For the claw of a toy robot we need the jaw that follows. The driven jaw sits with its pivot 12 mm away and turns this one through a 12-tooth gear, module 1, 20 degrees, 5.8 mm wide, its teeth thinned by 0.3 mm for play; both must turn equally, 35 degrees, in opposite directions. With the jaws shut, a tooth of the driven gear points straight at our pivot, which is the datum.

The arm's two halves have 4.2 mm pivot holes, 15 mm or more deep, that start 3.1 mm either side of the middle plane. From 4.2 mm in front of the pivot the arm opens into a mouth 15 mm wide. The driven jaw's tip reaches 39 mm forward and stops 0.4 mm short of halfway between the pivots.

The spring behind the claw closes each tip with about 1 N. The safety test pulls on the jaw with 90 N. 400,000 a year, no grease.

Equal and opposite motion calls for an equal gear, so the hub is a 12-tooth wheel of module 1. It is set half a tooth round, so that a gap meets the other jaw's tooth. It is moulded in one with the finger and its pivots, which leaves nothing to assemble. Acetal suits dry teeth and dry pivots.

Two 4 mm stubs, each 8 mm long from the middle, turn in the arm's holes and are trapped when the halves close. They are cored at 1.9 mm to avoid thick spots. Under a 90 N pull each stub carries 45 N over about 9 mm², or 5 MPa in shear. That is for a pull straight forward. Pulled outward at its tip, the jaw opens until its back meets the arm, about 9 mm from the pivot. The neck there then bears 90 N x 28 mm = 2.5 N·m. It is 5.6 mm wide; the finger's own 3.8 mm of thickness would leave it at about 190 MPa, and acetal yields at about 65 MPa. So a web on the inner side makes the neck 7.5 mm thick, which brings it down to about 48 MPa. The 14 mm wide part starts 5 mm thick and bears about 42 MPa there; at 4 mm it would just reach yield. The web ends 2.3 mm short of halfway between the pivots, clear of the driven gear, and leaves room for a like web on the driven jaw. The neck is the jaw's thickest spot, so a pin gate on its flat side keeps it packed. The same pull levers the stubs against their holes with 90 N x 28 / 9 = 280 N; that is 140 N each, or about 16 MPa in shear, which acetal bears.

The finger starts 5.6 mm wide beside the gear and grows to 14 mm, which leaves 0.5 mm each side in the mouth. It thins from 5 mm to about 4 mm and bows outward, then hooks in, so that it can hold something round in front of the web. Drawn shut, the tips are about 0.7 mm apart, but they can clash: the teeth of both gears are 0.3 mm thin, so this jaw can lag by 5.7 degrees, and its tip is free to move 1.8 mm either way. That jams nothing: at worst the driven tip pushes this one back by 1.8 - 0.7 = 1.1 mm, which is within its free play, and the claw still shuts. Draft runs both ways from the middle.

CAD program (CadQuery, mm):

```python
"""Lower jaw, drawn upside down: X runs forward from its pivot, and the driven jaw's pivot lies at Y = -12."""

from math import acos, atan2, cos, degrees, pi, radians, sin, tan
import cadquery as cq

DRAFT = 1.0  # degrees on skins
RIB_DRAFT = 0.6


def polar(radius, angle, centre=(0, 0)):
    return centre[0] + radius * cos(radians(angle)), centre[1] + radius * sin(radians(angle))


def bearing(start, end):
    return degrees(atan2(end[1] - start[1], end[0] - start[0]))


JAW_TEETH = 12
JAW_HUB_W = 5.8
JAW_W = 14.0


def rim(corners, inset=0.0, z=0.0):
    """The wire round counterclockwise corners (x, y) or (x, y, radius), set in all round."""
    points, ends = [cq.Vector(c[0], c[1], z) for c in corners], []
    for k, corner in enumerate(corners):
        come = (points[k] - points[k - 1]).normalized()
        go = (points[(k + 1) % len(points)] - points[k]).normalized()
        turn = atan2(come.cross(go).z, come.dot(go))
        inward = cq.Vector(-come.y - go.y, come.x + go.x, 0).normalized()
        tip, hand = points[k] + inward * (inset / cos(turn / 2)), 1 if turn > 0 else -1
        if len(corner) > 2:
            radius = corner[2] - hand * inset
            run = radius * tan(abs(turn) / 2)
            middle = tip + inward * (hand * radius * (1 / cos(turn / 2) - 1))
            ends.append((tip - come * run, middle, tip + go * run))
        else:
            ends.append((tip,))
    edges = []
    for here, there in zip(ends, ends[1:] + ends[:1]):
        if len(here) > 1:
            edges.append(cq.Edge.makeThreePointArc(*here))
        edges.append(cq.Edge.makeLine(here[-1], there[0]))
    return cq.Wire.assembleEdges(edges)


def band(path, left, right):
    """Corners of a strip that follows a path of corners, so far to its left and to its right (all along, or a list with one size for each corner)."""
    def beside_path(shifts, hand):
        for k, point in enumerate(path):
            shift = hand * (shifts[k] if isinstance(shifts, list) else shifts)
            come = bearing(path[k - 1], point) if k else bearing(point, path[1])
            turn = (bearing(point, path[k + 1]) - come + 180) % 360 - 180 if k < len(path) - 1 else 0
            spot = polar(shift / cos(radians(turn / 2)), come + turn / 2 + 90, point)
            if len(point) > 2:
                spot = (*spot, point[2] - shift * (1 if turn > 0 else -1))
            yield spot
    return [*beside_path(right, -1), *reversed([*beside_path(left, 1)])]


def lean(height, draft=DRAFT):
    return abs(height) * tan(radians(draft))


def either_side(corners, half):
    """An outline drawn both ways from the parting."""
    levels = [(-half, lean(half)), (0, 0), (half, lean(half))]
    return cq.Workplane(obj=cq.Solid.makeLoft([rim(corners, inset, z) for z, inset in levels], True))


def posts(d, half, draft=RIB_DRAFT):
    """A round post or hole on the pivot, d across at the parting; it narrows toward both ends, or widens if the draft is negative."""
    far = d / 2 - half * tan(radians(draft))
    return (
        cq.Workplane("XZ")
        .polyline([(0, -half), (far, -half), (d / 2, 0), (far, half), (0, half)])
        .close()
        .revolve(360, (0, 0, 0), (0, 1, 0))
    )


def gear(module, count, start, end, backlash=0.12, phase=0.0):
    """A 20 degree involute gear, with a tooth at the phase angle."""
    pitch, pressure = module * count / 2, radians(20)
    base, tip, root = pitch * cos(pressure), pitch + module, pitch - module * 1.25

    def involute(radius):
        return tan(acos(min(base / radius, 1))) - acos(min(base / radius, 1))

    def half(radius):
        return degrees((pi / 2 - backlash) / count + involute(pitch) - involute(radius))

    outline = cq.Workplane("XY").workplane(offset=start)
    for k in range(count):
        middle = phase + 360 * k / count
        rise, fall = [
            [polar(radius, middle + hand * half(radius)) for radius in (base, (2 * base + tip) / 3, tip)]
            for hand in (-1, 1)
        ]
        foot = polar(root, middle - half(base))
        outline = outline.lineTo(*foot) if k else outline.moveTo(*foot)
        outline = (
            outline.lineTo(*rise[0])
            .threePointArc(rise[1], rise[2])
            .lineTo(*fall[2])
            .threePointArc(fall[1], fall[0])
            .lineTo(*polar(root, middle + half(base)))
        )
    return outline.close().extrude(end - start)


phase = 180 / JAW_TEETH

finger = band([(4, 0), (15, 4.5, 14), (29, 4, 10), (37.5, -4.2)], 1.9, 1.9)
pad = band([(10.5, 2.66), (15, 4.5, 10), (29, 4, 10), (37.5, -4.2)], 2, [3, 3, 2, 2])  # thicker inward at its root
web = [(2, 0), (2, -3.7), (11, -3.7, 4), (19, 4)]  # makes the neck 7.5 mm thick where the arm's edge bears on its back

claw = (
    gear(1, JAW_TEETH, -JAW_HUB_W / 2, JAW_HUB_W / 2, backlash=0.3, phase=phase)
    .union(either_side(finger, JAW_HUB_W / 2 - 0.1))
    .union(either_side(pad, JAW_W / 2))
    .union(either_side(web, JAW_HUB_W / 2 - 0.1))
    .union(posts(4, 8))
    .cut(posts(1.9, 8, -RIB_DRAFT))
)

result = claw
```
